Inside a robot's tower a bundle of cables climbs past each rear post, and something must hold it off the sheet edges nearby.

- The post is a 30 × 30 mm slotted aluminium profile with 8 mm slots; M5 nuts for the slot are in stock.
- Taking the middle of the post's front face as datum, the bundle's axis is upright, 25 mm outboard and 31 mm ahead.
- The bundle holds up to four cables, the thickest 8 mm, and fits a 24 mm circle.
- The cables already have plugs on their ends, so they cannot be threaded through a closed hole.
- Load: a few newtons of cable weight and the shaking of paved ground.
- Dry, up to about 60 °C.
- Needed: 48 a year.

Since the plugs are already fitted, the guide has to be an open ring. Its gap is 9 mm, enough to lay the 8 mm cable in from the front; a tie round bundle and ring then holds the cables in. It must take in the ring: the right-hand bundle is only three cables of 3 to 3.5 mm, about 7 mm across when tied, and would slip out through the gap. The bore is 26 mm for a 24 mm bundle, and the ring is 4 mm thick.

The offset of 25 and 31 mm sets the rest. A slanting web carries the ring from a foot that covers the post's full 30 mm. The foot is 8 mm thick and has one 5.5 mm hole over the slot, for an M5 screw. One screw is enough for a few newtons. The piece is 12 mm tall, so the cables bear on a broad edge.

Sintered PA12 suits it: 48 a year would never repay a mould, the nylon is tough enough for the open ring to flex, and it does not chafe the sheaths. It is used as it comes from the powder.

CAD program (build123d, mm):

```python
"""Loom guide. Screwed to a rear post, the middle of whose front face is the origin: z points ahead, y is upright and outboard is toward -x. The loom is laid in through the gap and tied."""

from build123d import *

CLEAR = {3: 3.4, 4: 4.5, 5: 5.5, 6: 6.6, 8: 9}  # clearance holes
POST = 30
POST_X = 135
POST_Y = (-170, 165)
TRAY_Y = POST_Y[0] + POST / 2
LOOM = (160, -124)
GUIDE_T = 12
GUIDE_FOOT = 8
GUIDE_RING = (34, 26, 9)


def outline(points):
    """A face in XY through (u, v) or (u, v, corner radius)."""
    face = Face(Wire.make_polygon([p[:2] for p in points]))
    for u, v, *r in points:
        if r and r[0] > 0:
            face = face.fillet_2d(r[0], [face.vertices().sort_by_distance((u, v, 0))[0]])
    return face if face.normal_at().Z > 0 else -face


def pane(size, radius, at=(0, 0)):
    """A rectangle with round corners about a point."""
    return outline([(at[0] + u * size[0] / 2, at[1] + v * size[1] / 2, radius) for u, v in ((-1, -1), (1, -1), (1, 1), (-1, 1))])


def rod(place, d, start, end):
    """A cylinder along the z of a place."""
    return Solid.make_cylinder(d / 2, end - start, Plane(place).offset(start))


(outer, bore, gap), (u, v) = GUIDE_RING, (POST_X - LOOM[0], LOOM[1] - TRAY_Y)
with BuildPart() as part:
    with BuildSketch(Plane.XZ):
        add(outline(((-POST / 2, 0), (POST / 2, 0), (POST / 2, GUIDE_FOOT, 3), (-7, GUIDE_FOOT, 2), (u + 10, v), (u, v - 10))))
        with Locations((u, v)):
            Circle(outer / 2)
            Circle(bore / 2, mode=Mode.SUBTRACT)
        add(pane((gap, outer / 2), 0, (u, v + outer / 2)), mode=Mode.SUBTRACT)
    extrude(amount=GUIDE_T / 2, both=True)
    add(rod(Pos(), CLEAR[5], 0, GUIDE_FOOT), mode=Mode.SUBTRACT)

result = part.part
```
